The plastic top cover of a laboratory machine rises behind its work surface to a shoulder that carries a 2.2 kg touch screen. This part holds up one side of that shoulder from the cabinet's steel side panel, and the machine has one on the left and one on the right. With heights from the floor and distances from the panel's inner face, the panel ends at 1,052 mm and the shoulder's flat underside is at 1,140 mm. The cover's side wall comes to within 0.3 mm of the line of the panel's face at the top, with a 6 mm inside radius below the shoulder, so the flat starts 6 mm in. Allow 75 N on one side, for the screen and a 50 N push by hand. Yearly need: 800.

The shoulder is 88 mm above the panel's edge, so the support has to be fixed below that edge and reach up inside the cover. A flat bracket does it, laser-cut from 4 mm S235, welded to the panel and powder-coated with it. Having no bends, it has no hand either, and one shape turned round serves both sides.

Its outer edge lies against the panel for 70 mm, from 980 to 1,050 mm, for the weld. Above that it leans inwards by 8 mm, because a straight edge would run into the cover's inside radius. The top is 22 mm wide, with corners rounded 2 mm, and bears on the flat of the shoulder; 75 N over 18 x 4 mm is 1 MPa, too little to dent the plastic.

At the panel's top the bracket is 30 mm wide, and it narrows to 10 mm at the foot, where little load is left to pass into the weld.

The model, in OpenSCAD:

```openscad
// Cover rest. z is the height from the floor; y is from the machine's middle, with the panel's inner face at y = 348.

$fn = 96;

THICK = 2;
BURR = 0.1;  // half of it is the gap under the shoulder
SIDE = 350;
SHOULDER = 1144;
COVER_WALL = 4;

y = SIDE - THICK;
top = SHOULDER - COVER_WALL - BURR / 2;
r = 2;  // upper corners
lean = atan2(8, top - 1050);  // of the outer edge, from upright

module profile() {
    hull() {
        polygon([[y - 10, 980], [y, 980], [y, 1050], [y - 30, 1050]]);
        translate([y - 8 - r * tan(45 - lean / 2), top - r]) circle(r);
        translate([y - 30 + r, top - r]) circle(r);
    }
}

rotate([90, 0, 90])
    linear_extrude(height = 4, center = true)
        profile();
```
